Four light flaps keep an oven's heat from its idle cooling fan, and swing 45° towards the chamber when the fan blows. They hang in a short duct, split down its vertical middle plane. Design one half; a second, turned by 180° about the air's axis, must complete the duct.

The duct stands on the chamber's steel rear wall, round a field of air slots 113 mm wide and 101 high, centred on the axis. The inner face of the jacket's rear wall lies 20 mm behind it.

Each flap is 117 mm wide and 0.5 thick. It hangs by two ears, 3.5 mm long and 2 high, and reaches 3 mm above them and 23 below. The ears lie 50.5 and 23.5 mm above the axis, and 3.5 and 30.5 below it. They must turn freely, since 10 Pa has to open the flaps, and can't be threaded in once the duct is closed.

Chamber air reaches 280 °C and carries flux. Each year 2,000 ovens are built. That makes 4,000 halves a year.

The split lets the flaps' ears go into one half before the other closes over them. Each half is a C of 0.8 mm stainless 304, laser cut and folded, 60 mm wide and 110 high. The steel stands the hot fumes and welds to the chamber wall.

Closed, the duct is 118.4 x 108.4 mm inside. That surrounds the slot field and leaves each flap 0.7 mm at either side. It is 19.5 mm long and so ends 0.5 mm short of the jacket.

The pivot holes lie 16.5 mm behind the chamber wall. At 45° a flap reaches 23 x sin 45° = 16.3 mm forward, so it just has room to open. The holes are 2.5 mm across, loose round ears 2 mm high, so that a weak draught moves the flaps.

Turning the half over also turns its holes upside down. I therefore cut eight, at 3.5, 23.5, 30.5 and 50.5 mm both above and below the axis. Four are used on each side, and one part serves both.

The part in OpenSCAD (millimetres):

```openscad
// Cooling duct. One of two like halves, which close over the flaps' ears; it has the holes of both hands.

$fn = 96;
eps = 0.01;

SIDES = [1, -1];
LINER_T = 0.8;
LINER_BACK = 277;
AIR_Z = 108;
DUCT_W = 120;
DUCT_H = 110;
DUCT_L = 19.5;
FLAPS = 4;
FLAP_PITCH = 27;
FLAP_H = 26;
FLAP_HEAD = 3;
FLAP_HOLE = 2.5;
FLAP_Y = LINER_BACK + DUCT_L - 3;
FLAP_ZS = [for (k = [0 : FLAPS - 1]) AIR_Z + FLAP_H / 2 - FLAP_HEAD + FLAP_PITCH * (k - (FLAPS - 1) / 2)];

x = DUCT_W / 2;
z = DUCT_H / 2;

// Rounded outline of the whole duct; r = 2 * LINER_T is its outside, r = LINER_T its inside.
module outline(r) {
    offset(r = r)
        offset(delta = -2 * LINER_T)
            square([DUCT_W, DUCT_H], center = true);
}

// Section of the bent strip, open towards the other half.
module section() {
    intersection() {
        difference() {
            outline(2 * LINER_T);
            outline(LINER_T);
        }
        translate([0, -z - 1])
            square([x + 1, DUCT_H + 2]);
    }
}

module pierce(d, depth = 3) {
    translate([-depth, 0, 0])
        rotate([0, 90, 0])
            cylinder(d = d, h = depth + eps);
}

difference() {
    translate([0, DUCT_L, 0])
        rotate([90, 0, 0])
            linear_extrude(DUCT_L)
                section();

    for (pivot = FLAP_ZS, s = SIDES)
        translate([x, FLAP_Y - LINER_BACK, s * (pivot - AIR_Z)])
            pierce(FLAP_HOLE);
}
```
